The core of an eight-pole magnet rotor is built from sheets in two packs, each 30 mm long. The packs press onto a 16.04 mm knurled shaft with a keyway 3 mm wide, its floor 7.1 mm from the axis; a 14.5 mm neck must pass through first. Eight arc magnets per pack lie on the core at a radius of 14.05 mm, glue included. Each covers 39.5° and needs spacing at 45°. The magnets of one pack must stand 7.5° round from those of the other, to cancel cogging, although both packs share one keyway. The rotor runs at up to 4,000 rpm and gives 2.9 N m at peak. With 120 sheets in a motor, the yearly need is 360,000.

One sheet should serve both packs, since 360,000 a year then come from a single die. The trick is in the angle. The eight spacing ribs stand 3.75° off the position symmetrical to the key, so a pack turned over shifts its magnets the other way, and the two rows end up 7.5° apart.

The sheet is 0.5 mm electrical steel, 28 mm across with a 16 mm bore, and 60 make a pack. A compound die cuts bore and rim in one stroke, which keeps key and ribs in register. The strip carries bonding varnish that joins the pack.

The magnets leave 5.5° between them, about 1.3 mm at the rim. Ribs 1 mm wide and 0.5 mm high fit there and space them while the glue sets. The tab is 2.94 mm wide for the 3 mm keyway, and its tip stops 7.4 mm from the axis, clear of the neck and of the keyway's floor.

CAD program (CadQuery, mm):

```python
"""Rotor lamination. Its ribs stand half the stagger off the position symmetrical to its key, so that the rear pack is the front one turned over."""

import cadquery as cq

CORE_SEAT_D = 16
CORE_KEYWAY_W = 3
LAM_T = 0.5
POLES, STAGGER = 8, 7.5
CORE_D, NUB_W, NUB_H, DIE_R = 28, 1, 0.5, 0.25
TAB_W, TAB_FROM = CORE_KEYWAY_W - 0.06, 7.4  # the key in each sheet's bore; its tip from the axis

lamination = (
    cq.Workplane("XY")
    .circle(CORE_D / 2)
    .circle(CORE_SEAT_D / 2)
    .extrude(LAM_T)
    .polarArray(CORE_D / 2, 180 / POLES - STAGGER / 2, 360, POLES)
    .rect(2 * NUB_H, NUB_W)  # ribs that space the magnets
    .extrude(LAM_T)
)

tab = (
    cq.Workplane("XY")
    .center(0, TAB_FROM + TAB_W / 2)
    .rect(TAB_W, TAB_W)
    .extrude(LAM_T)
    .edges("|Z")
    .fillet(DIE_R)
)

result = lamination.union(tab)
```
